Four joints in a welding gun hold its fixed jaw and its drive anchor between two frame plates. In each, a sleeve round the bolt has to take the sideways force that clamping does not.

- Frame plates: 16 thick, outer faces 140 apart, holes reamed to 22.
- Middle member: grips over 38 mm at mid-span, through laminate liners of 22 bore.
- Metal spacers fill the gaps between them.
- An M12 bolt, with head and nut 18 wide, clamps the stack with about 60 kN; steel washers 37 x 13 x 3 bear on the frame plates.
- Worst joint: 30 kN sideways at the drive's peak, falling back to nothing after every weld.
- Assembled by hand from one side.
- 1,600 a year.

Clamping comes first. Two friction faces at 60 kN hold about 2 x 60 x 0.15 = 18 kN, so this bush sees the remaining 12. The load enters at mid-span and leaves at the plates, which bends the bush with 6 kN x 52.5 mm = 315 N m. On a 22 x 13 tube that is 340 MPa. Mild steel would yield, so I use quenched and tempered 42CrMo4.

If the bolt works loose, the whole 30 kN would bend the bush to about 860 MPa. The bolt's tightness therefore has to be checked in service.

It is made from tube already heat treated: the ends are turned and the outside ground to 21.97 mm, which slides into the reamed holes with little play. The 13 mm bore clears the bolt. At 139.6 mm it is 0.4 shorter than the stack, so that the washers can clamp the plates and not the bush. The 3 mm washers fail at this: head and nut press inside the edge of the 22 mm hole, and ordinary steel washers dish into it at about 25 kN. The bush then takes the rest of the bolt's 60 kN, friction holds only 2 x 25 x 0.15 = 7.5 kN, and the bending stress rises to about 640 MPa. So I ask the gun's designer for hardened washers 35 x 13 x 5 in their place, which carry about twice the bolt's pull. Plates, washers and a 10.8 mm nut then come to 160.8 mm, just too much for a 160 mm bolt, so I ask for M12 bolts 180 mm long as well. The sums above count on both, and the joint must not be built without them. Chamfers of 0.6 mm at both ends lead it through the liners. The model below is of the bush alone.

The part in build123d (millimetres):

```python
"""Long shear bush."""

from collections import namedtuple
from math import acos, atan2, cos, degrees, dist, radians, sin, tan
from build123d import *

LEAD_IN = 0.6
TAPER = 1 / 10  # of electrode seats, ISO 1089
PITCH = {3: 0.5, 4: 0.7, 5: 0.8, 6: 1, 8: 1.25, 10: 1.5, 12: 1.75, 16: 2, 20: 2.5}
WAYS = {"+X": (1, 0, 0), "-X": (-1, 0, 0), "+Y": (0, 1, 0), "-Y": (0, -1, 0), "+Z": (0, 0, 1), "-Z": (0, 0, -1)}
MIDDLE = (0, 0)
Facing = namedtuple("Facing", "name side level shape height")
Pocket = namedtuple("Pocket", "name side level shape depth")
Seat = namedtuple("Seat", "name side level at d depth fit", defaults=[True])
Slit = namedtuple("Slit", "name side level shape width")
Taper = namedtuple("Taper", "name side level at d depth")
Bevel = namedtuple("Bevel", "name side level shape size")


def spot(side, level, at=MIDDLE):
    u, v = at
    return Vector({"X": (level, u, v), "Y": (u, level, v), "Z": (u, v, level)}[side[-1]])


def on(side, level, at=MIDDLE, spin=0):
    """A place on a face, with z out of it."""
    return Plane(spot(side, level, at), WAYS["+Y" if side[1] == "X" else "+X"], WAYS[side]).location * Rot(0, 0, spin)


def polar(radius, angle, about=MIDDLE):
    return about[0] + radius * cos(radians(angle)), about[1] + radius * sin(radians(angle))


def corners(*points, r=0):
    """A polygon (u, v, radius) as a shape. A shape is the discs that a belt runs round anticlockwise; hollow ones have a negative radius."""
    if sum(a[0] * b[1] - a[1] * b[0] for a, b in zip(points, points[1:] + points[:1])) < 0:
        points = points[::-1]
    discs = []
    for before, here, after in zip(points[-1:] + points[:-1], points, points[1:] + points[:1]):
        radius = here[2] if len(here) > 2 else r
        a, b = ((Vector(p[:2]) - Vector(here[:2])).normalized() for p in (before, after))
        centre = Vector(here[:2]) + (a + b) * (radius / abs(a.cross(b).Z) if radius else 0)
        discs.append((centre.X, centre.Y, radius if b.cross(a).Z > 0 else -radius))
    return discs


def oblong(u0, u1, v0, v1, r=0):
    return corners((u0, v0), (u1, v0), (u1, v1), (u0, v1), r=r)


def outline(axis, level, shape):
    """The sketch of a shape, square to an axis."""
    normals = [degrees(atan2(b[1] - a[1], b[0] - a[0]) - acos((a[2] - b[2]) / dist(a[:2], b[:2]))) for a, b in zip(shape, shape[1:] + shape[:1]) if a != b]
    with BuildSketch({"X": Plane.YZ.offset(level), "Y": Plane.XZ.offset(-level), "Z": Plane.XY.offset(level)}[axis[-1]]) as sketch:
        if len(shape) == 1:
            with Locations(shape[0][:2]):
                Circle(shape[0][2])
        else:
            edges = []
            for k, (u, v, r) in enumerate(shape):
                enter, leave, after = normals[k - 1], normals[k], shape[(k + 1) % len(shape)]
                turn = (leave - enter) % 360 - (360 if r < 0 else 0)
                if r:
                    edges.append(Edge.make_three_point_arc(*(polar(r, enter + turn * part, (u, v)) for part in (0, 0.5, 1))))
                edges.append(Edge.make_line(polar(r, leave, (u, v)), polar(after[2], leave, after[:2])))
            make_face(edges)
    return sketch.sketch


def chamfered(profile):
    """A turned profile (r, z, chamfer) as plain points."""
    points = []
    for before, here, after in zip(profile[-1:] + profile[:-1], profile, profile[1:] + profile[:1]):
        if len(here) == 2:
            points.append(here)
        else:
            points += [tuple(here[i] + (p[i] - here[i]) * here[2] / dist(p[:2], here[:2]) for i in (0, 1)) for p in (before, after)]
    return points


def half_section(profile):
    return outline("Y", 0, corners(*chamfered(profile)))


def tap_drill(d):
    return round(d - PITCH[d] + 0.01, 1)


def hole_profile(holes):
    """One hole from its mouth down: counterbore, thread, drilled length and point."""
    r = (tap_drill(holes.d) if holes.thread else holes.d) / 2
    mouth, sunk = (holes.sink[0] / 2, holes.sink[1]) if holes.sink else (holes.d / 2, 0)
    points = [(0, 0), (mouth, 0)] + [(mouth, -sunk), (holes.d / 2, -sunk)] * bool(sunk)
    points += [(holes.d / 2, -holes.thread), (r, -holes.thread)] * bool(holes.thread)
    return points + [(r, -holes.depth), (0, -holes.depth - r / tan(radians(holes.point / 2)))]


def machine(features):
    """Cuts bevels, facings, slits, pockets, seats and holes from the part that is being built."""
    bores = []
    for cut in features:
        if isinstance(cut, Bevel):
            chamfer(edges().filter_by_position(Axis.Z, cut.level - 0.01, cut.level + 0.01), cut.size)
            continue
        if isinstance(cut, (Facing, Slit, Pocket)):
            extrude(outline(cut.side, cut.level, cut.shape), -cut.depth if isinstance(cut, Pocket) else cut[-1], dir=WAYS[cut.side], mode=Mode.SUBTRACT)
            continue
        if isinstance(cut, Seat):
            mouth = [(cut.d / 2 + LEAD_IN, 0), (cut.d / 2, -LEAD_IN)] if cut.fit else [(cut.d / 2, 0)]
            tool, points = turned([(0, 0), *mouth, (cut.d / 2, -cut.depth), (0, -cut.depth)]), [cut.at]
        elif isinstance(cut, Taper):
            tool, points = turned([(0, 0), (cut.d / 2, 0), ((cut.d - TAPER * cut.depth) / 2, -cut.depth), (0, -cut.depth)]), [cut.at]
        else:
            tool, points = turned(hole_profile(cut)), cut.points
        bores += [on(cut.side, cut.level, at) * tool for at in points]
    if bores:
        add(bores, mode=Mode.SUBTRACT)


def turned(profile, features=()):
    with BuildPart() as part:
        revolve(half_section(profile), Axis.Z)
        machine(features)
    return part.part


BACKLASH = 0.1


def tip(gear):
    return gear.module * (gear.teeth / 2 + 1)


Turning = namedtuple("Turning", "profile cuts gear keyway", defaults=[(), None, None])


def involute(radius, pitch_radius):
    """Degrees by which a 20 degree flank at that radius has fallen back from its pitch point."""
    base = pitch_radius * cos(radians(20))
    return degrees(tan(angle := acos(min(base / radius, 1))) - angle - tan(radians(20)) + radians(20))


def tooth_gaps(gear):
    pitch = gear.module * gear.teeth / 2
    root = pitch - 1.25 * gear.module
    flank = [(r, 90 / gear.teeth - degrees(BACKLASH / 2 / pitch) - involute(r, pitch)) for r in (root, pitch, tip(gear) + 0.2)]
    edges = []
    for k in range(gear.teeth):
        here, after = 360 * k / gear.teeth, 360 * (k + 1) / gear.teeth
        rise, fall = ([polar(r, here + s * a) for r, a in flank] for s in (-1, 1))
        edges += [Edge.make_three_point_arc(*rise), Edge.make_line(rise[-1], fall[-1]), Edge.make_three_point_arc(*fall[::-1]), Edge.make_line(fall[0], polar(root, after - flank[0][1]))]
    with BuildSketch(Plane.XY.offset(gear.start)) as sketch:
        add(Face(Wire.make_circle(tip(gear) + 1), [Wire(edges)]))
    return sketch.sketch


FRAME_Y = 54
FRAME_T = 16
SHEAR_BUSH_BORE = 13
SHEAR_BUSH_D = 22
LINER_PLAY = 0.03
FRAME_OUT = FRAME_Y + FRAME_T


def shear_bush(across):  # shorter than the stack, which the bolt clamps
    r, half = (SHEAR_BUSH_D - LINER_PLAY) / 2, across / 2 - 0.2
    return Turning([(SHEAR_BUSH_BORE / 2, -half), (r, -half, LEAD_IN), (r, half, LEAD_IN), (SHEAR_BUSH_BORE / 2, half)])


LONG_SHEAR_BUSH = shear_bush(2 * FRAME_OUT)
piece = LONG_SHEAR_BUSH

with BuildPart() as part:
    revolve(half_section(piece.profile), Axis.Z)
    if slot := piece.keyway:
        extrude(outline("Z", 0, oblong(0, slot.to, -slot.width / 2, slot.width / 2)), 100, both=True, mode=Mode.SUBTRACT)
    machine(piece.cuts)
    if gear := piece.gear:
        extrude(tooth_gaps(gear), gear.end - gear.start, dir=WAYS["+Z"], mode=Mode.SUBTRACT)

result = part.part
```
